You get the front plate of a removable flow cell. It closes an opening in a dark optical housing, carries the cell behind it and two tube ports, and is taken off by hand. Datum: centre of its back face; x right, z up, y into the housing.

- The opening reaches x ±21 and z ±33. A sheet wall round the plate leaves x -30 to 40 and z -56 to 42.
- Ports: steel bushes of 7.95 diameter at (-14, 27) and (14, -27), with a 10 collar behind, made for 10 of plate. Fittings twist them with 300 N mm. A flat-bottomed 2.55 hole in each, 6.5 from the front, may take an M4 dog-point screw.
- Thumb screws M3 at (14, 24) and (-14, -24).
- The cell's holder: two M3 x 12 screws at (0, ±7), 6 deep in the holder; heads hidden by a 27 disc, 0.5 thick.
- Housing holes for 3 mm dowels at (22, 10) and (-22, -14), free for 14 behind the face.
- A 4 x 2 magnet at (-23, -23), at the back.

Solvent drips; 1,500 a year.

Position and darkness matter more than strength. I mill the plate from 6061 flat bar and anodise it black; at 1,500 a year, with reamed holes, a casting would need nearly the same machining.

It is 55 x 80 x 10 mm. That laps the opening by at least 6.5 mm all round and leaves 2 mm to the wall above. There is no gasket, so the flat back face has to keep light out.

The dowels are pressed into 2.98 mm holes, 6 mm deep, and stand out 10 mm. Because their places are uneven, a plate turned upside down misses by 4 mm. Slid down by as much, both dowels would enter, but the lower port's collar then reaches z -36 and strikes the housing below the opening, which ends at -33. So the plate can't seat.

M4 holes from the upper and lower edges meet the ports 6.5 mm behind the front face. A dog-point screw in each takes the fitting's twist: 300 N mm at about 3.5 mm is 86 N.

The holder's screws sit in 6.5 mm counterbores, 4 mm deep, so a 12 mm screw has 6 mm in the plate and 6 mm in the holder. A 0.5 mm recess takes the disc over them. The magnet lies 0.2 mm below the back face.

The model, in build123d:

```python
"""Cell plate."""

from build123d import *

M3_CLEAR = 3.4
PLATE_W, PLATE_H, PLATE_T, PLATE_R, DISC_D, DISC_T = 55, 80, 10, 3, 27, 0.5
PORT, THUMB = (-14, 27), (14, 24)  # outlet and upper screw; inlet and lower screw lie opposite
DOWELS = ((22, 10), (-22, -14))
DOWEL_SEAT = 2.98
HOLDER_SCREW, PORT_LOCK = (0, 7), 6.5
MAGNET, MAGNET_D, MAGNET_T = (-23, -23), 4, 2
BUSH_D = 8


def opposite(point):
    return [point, (-point[0], -point[1])]


CUT = Mode.SUBTRACT


def level(z):
    return Plane.XY.offset(z)


def front(y):
    """Sketch plane in x and z; depths count toward the viewer."""
    return Plane.XZ.offset(-y)


def discs(d, *points):
    with BuildSketch() as sketch:
        with Locations(*(points or [(0, 0)])):
            Circle(d / 2)
    return sketch.sketch


def prism(sketch, plane, depth, draft=0):
    """A sketch extruded from a plane, narrowing by the draft."""
    with BuildPart() as solid:
        extrude(sketch, abs(depth), dir=(0, 0, 1), taper=draft)
        if depth < 0:
            mirror(about=Plane.XY, mode=Mode.REPLACE)
    return plane.location * solid.part


face = front(-PLATE_T)
with BuildPart() as plate:
    with BuildSketch(front(0)):
        RectangleRounded(PLATE_W, PLATE_H, PLATE_R)
        add([discs(BUSH_D, *opposite(PORT)), discs(M3_CLEAR, *opposite(THUMB), *opposite(HOLDER_SCREW))], mode=CUT)
    extrude(amount=PLATE_T)
    add(prism(discs(DISC_D + 0.4), face, -DISC_T), mode=CUT)
    add(prism(discs(6.5, *opposite(HOLDER_SCREW)), face, -4), mode=CUT)
    add(prism(discs(DOWEL_SEAT, *DOWELS), front(0), 6), mode=CUT)
    add(prism(discs(2.8, *DOWELS), front(0), 7), mode=CUT)
    add(prism(discs(MAGNET_D + 0.1, MAGNET), front(0), MAGNET_T + 0.2), mode=CUT)
    for x, z in opposite(PORT):  # lock screws of the ports
        add(prism(discs(4, (x, PORT_LOCK - PLATE_T)), level(z), z), mode=CUT)

result = plate.part
```
